Eight guide rollers turn on top of each vehicle, and each needs a cap that clamps its bearing and keeps the roller from creeping off. That makes 2,400 caps a year.

Measure up from the top face of the bearing's inner ring, z = 0. This ring runs from 10 to 15 mm diameter and stands 0.2 mm proud of the post inside it. The outer ring must stay free. The nylon roller is pressed on the outer ring; its lip, with a 20 mm bore, covers z = 0 to 1.5. Above the lip the roller has a 24 mm recess up to its top at z = 5.

An M6 thread lies on the axis, below the post. Carts pass close overhead, so nothing may stand above the roller. The roller turns; the cap doesn't. Indoor use.

Two diameters do the two jobs. A 14 mm boss, 2 mm high, passes through the roller's 20 mm lip and presses on the inner ring only. Above it, a 23 mm flange covers the lip with 0.5 mm of air, so a roller that creeps up its bearing is caught before it comes off. The flange also clears the 24 mm recess by 0.5 mm all round.

The cap is 4 mm thick and ends 1 mm below the roller's top. To keep the screw below it too, I use a countersunk M6: the cone is 13.4 mm wide at the top and leaves over 2 mm of wall in the boss.

It is a round part in thousands, so it is turned from 11SMnPb30 bar. The countersink is bored in a second set-up, and zinc plating protects it.

The model, in build123d:

```python
"""Roller cap."""

from build123d import *

CLEAR = {3: 3.4, 4: 4.5, 5: 5.5, 6: 6.6, 8: 9, 10: 11}
SUNK_HEAD = 2.24  # ISO 10642, times the thread's diameter
ROLLER_CAP_T, ROLLER_SINK = 4, SUNK_HEAD * 6 / 2
ROLLER_CAP_PROFILE = [(CLEAR[6] / 2, 0), (7, 0, 0.3), (7, 2), (11.5, 2), (11.5, ROLLER_CAP_T, 0.3), (ROLLER_SINK, ROLLER_CAP_T),
                      (CLEAR[6] / 2, ROLLER_CAP_T - ROLLER_SINK + CLEAR[6] / 2)]


def outline(*corners):
    """A closed outline. A third number breaks that corner: a chamfer if positive, a radius if negative."""
    with BuildSketch() as sketch:
        Polygon(*[corner[:2] for corner in corners], align=None)
        for x, y, size in (corner for corner in corners if len(corner) > 2):
            vertex = sketch.vertices().sort_by_distance((x, y, 0))[0]
            chamfer(vertex, size) if size > 0 else fillet(vertex, -size)
    face = sketch.face()
    return face if face.normal_at().Z > 0 else -face


def turned(profile, mode=Mode.ADD):
    revolve(Plane.XZ * outline(*profile), Axis.Z, mode=mode)


with BuildPart() as cap:
    turned(ROLLER_CAP_PROFILE)

result = cap.part
```
